On the right cheek of a drone's camera yoke sits a small motor that tilts the camera, and this part covers it. From the cheek's outer face, on the tilt axis, a boss 15.6 mm across rises 4.4 mm with a 2.5° taper, the motor's 13 mm flange ends at 5 mm, an M1.6 set screw goes in from the front at 2.4 mm once the cover is on and stands 1.3 mm out of the boss, and thin wires leave the flange's edge toward the rear, run down beside the boss and go out along the cheek. The part may reach 11 mm outward and 20 mm across, it must be light because the motors swing it, it bears only knocks from handling, and 30,000 are needed yearly.

The cover has to be light and tough against knocks, so it is a polycarbonate moulding that slips over the boss.

Its bore is 15.65 mm across at the foot, a close fit on the boss, and has the same 2.5° taper. The tapers do not wedge, for the foot, drawn 0.1 mm clear of the cheek, would meet it first; they keep the cover within 0.05 mm of the middle, and glue between them holds it. Above the bore, a 14.4 mm recess clears the motor's flange, and a tapering pocket saves mass toward the end.

Outside it is round at the foot, 19.4 mm across, to match the cheek. It narrows to 12.5 x 16.5 mm at its end, 9.8 mm from the cheek. The end has a shallow dish 0.9 mm deep, which leaves 1.1 mm of wall.

A 2.2 mm hole in the front lets the set screw and its key through; a straight pin in the mould forms it. On the rear side a groove 3 mm wide takes the wires past the boss, and a notch 1 mm high at the foot lets them out.

CAD program (CadQuery, mm):

```python
"""Motor pod, for the right cheek. z runs outward along the tilt axis from the yoke's middle, so the cheek's outer face lies at z = 14.6; x points to the rear, y up."""

import cadquery as cq

DRAFT = 1.0
CAST_DRAFT = 2.5
YOKE_HALF = 14.6
POD_D, POD_BOSS, POD_END, POD_BOSS_END, POD_SCREW_X = 19.4, 15.6, 24.4, 19, 17
POD_RUN = 19.45  # where the wires cross the pod
PITCH_MOTOR_X = (12.6, 19.6)
PITCH_MOTOR_FLANGE = 13


def rounded(w, h, radius):
    return cq.Sketch().rect(w, h).vertices().fillet(radius)


def level(z):
    return cq.Workplane("XY", origin=(0, 0, z))


def block(x0, x1, y0, y1, z0, z1, draft=0.0):
    return level(z0).center((x0 + x1) / 2, (y0 + y1) / 2).rect(x1 - x0, y1 - y0).extrude(z1 - z0, taper=draft)


def hole(d, z0, z1, draft):
    """A round cored hole, d across at z0 and narrowing toward z1."""
    return level(z0).circle(d / 2).extrude(z1 - z0, taper=draft)


def pod_body(end):
    """A pod of the yoke, round at its foot and squared off toward its end."""
    rows = [
        (YOKE_HALF + 0.1, POD_D, POD_D, POD_D / 2 - 0.4),
        (end - 5, POD_D - 0.5, POD_D - 0.3, POD_D / 2 - 1),
        (end, 12.5, 16.5, 4.5),
    ]
    sections = [rounded(w, h, r).moved(cq.Location(cq.Vector(0, 0, z))) for z, w, h, r in rows]
    return cq.Workplane("XY").placeSketch(*sections).loft(ruled=True)


end, boss, run = POD_END, POD_BOSS_END, POD_RUN

motor_room = level(boss).placeSketch(rounded(12.6, 13.2, 4.5)).extrude(end - 2 - boss, taper=22)
end_recess = level(end).slot2D(13.4, 8.6, 90).extrude(-0.9, taper=30)
screw_hole = cq.Workplane("YZ", origin=(-POD_D, 0, POD_SCREW_X)).circle(2.2 / 2).extrude(POD_D - 3)

cap = (
    pod_body(end)
    .cut(hole(POD_BOSS + 0.05, YOKE_HALF, boss + 0.1, CAST_DRAFT))
    .cut(motor_room)
    .cut(hole(PITCH_MOTOR_FLANGE + 1.4, boss, PITCH_MOTOR_X[1] + 0.2, DRAFT))
    .cut(end_recess)
    .cut(screw_hole)
    .cut(block(5, POD_D / 2 + 1, -1.5, 1.5, YOKE_HALF, YOKE_HALF + 1))  # the wires leave here
    .cut(block(5, POD_BOSS / 2 + 0.75, -1.5, 1.5, YOKE_HALF, run + 0.45, draft=CAST_DRAFT))
)

result = cap
```
